A robot's wrist housing hangs on a cross shaft in the forearm's tip. This part joins one end of the shaft to the housing; both ends use the same part, 400 a year.

All distances are from the middle of the wrist, along the shaft.
- Shaft: 30 mm, ends at 59, with an M10 thread in its end.
- The bearing's inner ring ends at 39 and must be clamped toward the middle.
- A shaft seal for a 40 mm running surface lies just outside that ring.
- The housing's cheek has a 40 mm bore, with a recess 46 across and 5 deep in its outer face at 74.
- Nothing may stand out past 74.
- Load: up to 3 kN across the shaft at each end.
- It must come out from outside, so that the wrist can be taken off.

One turned piece can be sleeve, seal surface and clamp together. I make it in C45: its body is 39.97 mm, fits the cheek's bore and carries the seal's lip on the same diameter.

Once fitted, the nose ends at 39, on the inner ring. A 30 mm bore takes the shaft over 20 mm, so 3 kN is only 5 MPa. The bore's floor is at 61, 2 mm beyond the shaft's end; without that gap the screw would pull the cap against the shaft and leave the bearing loose.

A flange 45.6 across and 5 thick fills the recess. The 13 mm floor is countersunk for an M10 screw, whose head then lies flush at 74.

The spigot side is turned on the bar and parted off, and soft jaws hold it for face and countersink. At assembly one of the two noses is faced to suit, so that both flanges seat. For that, each nose is made 0.5 mm over length, 30.5 mm under the flange. At just 30 mm it has nothing to spare: if the bearings' inner rings are a tenth narrow, the flanges seat first and leave them loose. As both ends use the same part, the nose that is faced loses about 1 mm, and with it the chamfers outside and in the bore; both must be turned again, or its sharp edge can cut the seal's lip. The housing then sits 0.5 mm off the forearm's middle: the 3 mm gap between them takes that, and the faced cap's floor still clears the shaft by 1.5 mm.

The part in CadQuery (millimetres):

```python
"""Wrist cap."""

import cadquery as cq

CLEAR = {3: 3.4, 4: 4.5, 5: 5.5, 6: 6.6, 8: 9, 10: 11, 12: 13.5, 16: 17.5, 20: 22}  # ISO 273, medium
LEAD_IN = 0.5
HUB_W = 92
WRIST_SHAFT = 30
WRIST_SEAL_W = 7
WRIST_SHAFT_L = 118
WRIST_W = 148
WRIST_CAP = 46
WRIST_CAP_BODY = 40
WRIST_CAP_T = 5
WRIST_CAP_STOCK = 0.5  # on each nose; at assembly one of the two is faced to suit


def turned(profile):
    """A round piece from its half section, (diameter, z)."""
    return (
        cq.Workplane("XZ")
        .polyline([(d / 2, z) for d, z in profile])
        .close()
        .revolve(360, (0, 0), (0, 1))
    )


WRIST_CAP_END, WRIST_CAP_FLOOR = HUB_W / 2 - WRIST_SEAL_W - WRIST_CAP_STOCK - WRIST_W / 2, WRIST_SHAFT_L / 2 + 2 - WRIST_W / 2


def countersink(d, top):
    """Half section of a hole for an ISO 10642 screw, from the face down."""
    return [(2.25 * d, top), (CLEAR[d], top - (2.25 * d - CLEAR[d]) / 2)]


def make_wrist_cap():
    """A flanged sleeve in the wrist's cheek that carries the shaft's end and presses on the inner ring.

    z = 0 is its outer face, 74 from the wrist's middle; z points outward."""
    end, floor, body = WRIST_CAP_END, WRIST_CAP_FLOOR, WRIST_CAP_BODY - 0.03
    return turned([(CLEAR[10], floor), (WRIST_SHAFT, floor), (WRIST_SHAFT, end + LEAD_IN), (WRIST_SHAFT + 1, end), (body - 2, end), (body, end + 1), (body, -WRIST_CAP_T),
                   (WRIST_CAP - 0.4, -WRIST_CAP_T), (WRIST_CAP - 0.4, -1), (WRIST_CAP - 2.4, 0), *countersink(10, 0)])


result = make_wrist_cap()
```
